Design the part that holds two round connectors on the outside of a spacecraft's equipment case. The ground cable plugs into one and a safety plug into the other.

- Datum: the case's flat face, and the midpoint between two M4 threads in it, 164 mm apart. The threads go through a 5 mm wall.
- Each connector has a body 23.9 mm across that reaches 12 mm behind its flange; the flange is 32 mm across and has no screw holes, so the connector is bonded in. They sit on the line of the threads, 35 mm either side of the midpoint, and face outward.
- A 6 mm cable bundle reaches each connector from the side, with its axis 12 mm above the case.
- The case's edge is 33 mm from the line of the threads.
- Plugged and unplugged by hand. Three a year.

The connectors need depth behind them for wires, and the case wall shouldn't be pierced. A solid block with two blind pockets gives both. It is milled from 6061-T6 plate, 40 x 190 x 30 mm.

Each pocket is 24 mm across and 26 mm deep. The connector body fills the upper 12 mm, and 14 mm stay free for soldered wires above a 4 mm floor. Epoxy in the 0.05 mm gap round the body holds the connector when its plug is pulled: the bond covers 900 mm², so even at 1 MPa it takes 900 N, far more than a hand's pull. A 12 mm cross hole enters from one side at height 12, so it lies between floor and body and takes the bundle with room for a grommet.

The width leaves 8 mm of metal beside each pocket and 4 mm beside each flange, and stays 13 mm inside the case's edge. Two 4.5 mm holes, 82 mm from the middle, take M4 x 35 screws: 30 mm through the block and 5 mm into the wall. They lie well clear of the flanges, so a key reaches them with both plugs in.

The model, in CadQuery:

```python
"""Umbilical panel."""

import cadquery as cq

CABLE_WAY_D = 12
FITTING_SCREW = (165, 82)
UMBILICAL_PANEL = (40, 190, 30)
UMBILICAL_PORTS = (-35, 35)
RECEPTACLE = (24, 26)
CLEARANCE = {3: 3.4, 4: 4.5, 5: 5.5, 6: 6.6, 8: 9}

width, length, height = UMBILICAL_PANEL

cable_ways = (
    cq.Workplane("YZ", origin=(0, 0, 12))
    .pushPoints([(y, 0) for y in UMBILICAL_PORTS])
    .circle(CABLE_WAY_D / 2)
    .extrude(width / 2)
)

result = (
    cq.Workplane("XY")
    .box(width, length, height, centered=(True, True, False))
    .edges("|Z")
    .fillet(3)
    .faces(">Z")
    .workplane(origin=(0, 0, height))
    .pushPoints([(0, -FITTING_SCREW[1]), (0, FITTING_SCREW[1])])
    .hole(CLEARANCE[4])
    .pushPoints([(0, y) for y in UMBILICAL_PORTS])
    .hole(*RECEPTACLE)
    .cut(cable_ways)
)
```
